Design the support that holds a ball screw's nut over the nose of a robot's forearm. With the screw's axis as origin and x toward the nose, two pillar tops in one plane carry it, from x = −81 to −23 mm; their inner edges are at y = ±33.5 at the closest. They have M5 threads at x = −67.5 and −46.5, y = ±44.5, and 4 mm dowels at (−57, ±44.5), standing 8 mm proud. The nut hangs from below: body 56 mm across, flange 72 mm, six M4 screws on a 64 mm circle. A cover leaves 49.5 mm to either side; in front it narrows to a cone round the screw's axis, which leaves a radius of 43.7 mm at the pillar tops and 39.7 mm at 16 mm above them. When the lift hits its lower stop, the nut is driven down with 6.3 kN (estimate). The screw must stay in line with a spline nut below. Yearly need: 500.

The nut hangs 23 mm ahead of its last support, so bending sets the thickness. Beside the bore, 66 mm of width remain at that section. At 16 mm thick, 6.3 kN × 23 mm over 66 × 16² / 6 gives 51 MPa, which 6061-T6 bears easily. The same blow pulls 1,050 N on each of the six M4 screws that hold the flange; they are tapped right into the plate.

It is milled, because the 56 mm bore and the dowel holes must lie true to each other. One dowel enters a round hole. The other enters a slot, 5 x 4 mm and 9 mm deep, that points at the first, so that scatter in their 89 mm distance can't jam the plate or shift its angle.

The front is rounded at 37 mm, just over the flange, and the sides taper to it from a width of 98 mm. At the plate's top, that leaves 2.7 mm to the cover's cone.

The model, in build123d:

```python
"""Nut plate. Carries the screw nut on the frame's two pillars"""

import math
from build123d import *

FORE_L = 375
CLEAR = {3: 3.4, 4: 4.5, 5: 5.5, 6: 6.6}
LEAD_IN = 0.5
PILLAR_SCREW_X = (307.5, 328.5)
PILLAR_SCREW_Y = 44.5
PILLAR_FACE = [(294, 47.5), (310, 33.5), (352, 45.5)]
DOWEL_D = 4
DOWEL_SLOT_L, DOWEL_SLOT_DEPTH = 5, 9  # the nut plate takes one in a hole and the other in a slot that points at it
NUT_BODY = 56
NUT_PCD = 64
NUT_PLATE_T, NUT_PLATE_R, NUT_PLATE_HALF, NUT_PLATE_REAR = 16, 37, 49, 300


def polar(r, degrees):
    return r * math.cos(math.radians(degrees)), r * math.sin(math.radians(degrees))


def circle(pcd, count, start=0.0, at=(0, 0)):
    return [(at[0] + x, at[1] + y) for x, y in (polar(pcd / 2, start + 360 * k / count) for k in range(count))]


PILLAR_SCREWS = [(x, s * PILLAR_SCREW_Y) for x in PILLAR_SCREW_X for s in (-1, 1)]
PILLAR_DOWELS = [(sum(PILLAR_SCREW_X) / 2, s * PILLAR_SCREW_Y) for s in (-1, 1)]
NUT_PLATE_HOLE, NUT_PLATE_SLOT = [(x - FORE_L, y) for x, y in PILLAR_DOWELS]
NUT_HOLES = circle(NUT_PCD, 6, 30)
SUB = Mode.SUBTRACT


def rod(d, z0, z1, at=((0, 0),), mode=Mode.ADD):
    """Upright cylinders between two heights."""
    with Locations(*[(x, y, (z0 + z1) / 2) for x, y in at]):
        Cylinder(d / 2, abs(z1 - z0), mode=mode)


def seat(d, mouth, floor, at=(0, 0)):
    """A bore with a lead-in at its mouth."""
    way, r = math.copysign(LEAD_IN, floor - mouth), d / 2
    turned([(0, mouth), (r + LEAD_IN, mouth), (r, mouth + way), (r, floor), (0, floor)], at, SUB)


def turned(profile, at=(0, 0), mode=Mode.ADD):
    """The profile of (radius, height), revolved about an upright axis."""
    with BuildSketch(Plane.XZ.offset(-at[1])) as section:
        Polygon(*counter_clockwise([(at[0] + r, z) for r, z in profile]), align=None)
    revolve(section.sketch, Axis((*at, 0), (0, 0, 1)), mode=mode)


def counter_clockwise(points):
    area = sum(a[0] * b[1] - b[0] * a[1] for a, b in zip(points, [*points[1:], points[0]]))
    return points if area > 0 else points[::-1]


def nut_plate_outline():
    """The whole outline: four rounded corners, and flanks that run on to touch the round front."""
    x0, x1 = NUT_PLATE_REAR - FORE_L, PILLAR_FACE[-1][0] - FORE_L
    turn = math.degrees(math.atan2(NUT_PLATE_HALF, x1) - math.acos(NUT_PLATE_R / math.hypot(x1, NUT_PLATE_HALF)))
    x, y = polar(NUT_PLATE_R, turn)
    with BuildSketch() as outline:
        with BuildLine():
            Polyline((x, y), (x1, NUT_PLATE_HALF), (x0, NUT_PLATE_HALF), (x0, -NUT_PLATE_HALF), (x1, -NUT_PLATE_HALF), (x, -y))
            ThreePointArc((x, -y), (NUT_PLATE_R, 0), (x, y))
        make_face()
        fillet(outline.vertices().filter_by(lambda v: v.X < x1 + 1), 5)
    return outline.sketch.face()


with BuildPart() as plate:
    extrude(nut_plate_outline(), NUT_PLATE_T)
    seat(NUT_BODY, 0, NUT_PLATE_T)
    rod(4, 0, NUT_PLATE_T, NUT_HOLES, SUB)
    rod(CLEAR[5], 0, NUT_PLATE_T, [(x - FORE_L, y) for x, y in PILLAR_SCREWS], SUB)
    rod(DOWEL_D, 0, NUT_PLATE_T, [NUT_PLATE_HOLE], SUB)
    with BuildSketch():
        with Locations(NUT_PLATE_SLOT):
            SlotOverall(DOWEL_SLOT_L, DOWEL_D, rotation=90)
    extrude(amount=DOWEL_SLOT_DEPTH, mode=SUB)

result = plate.part
```
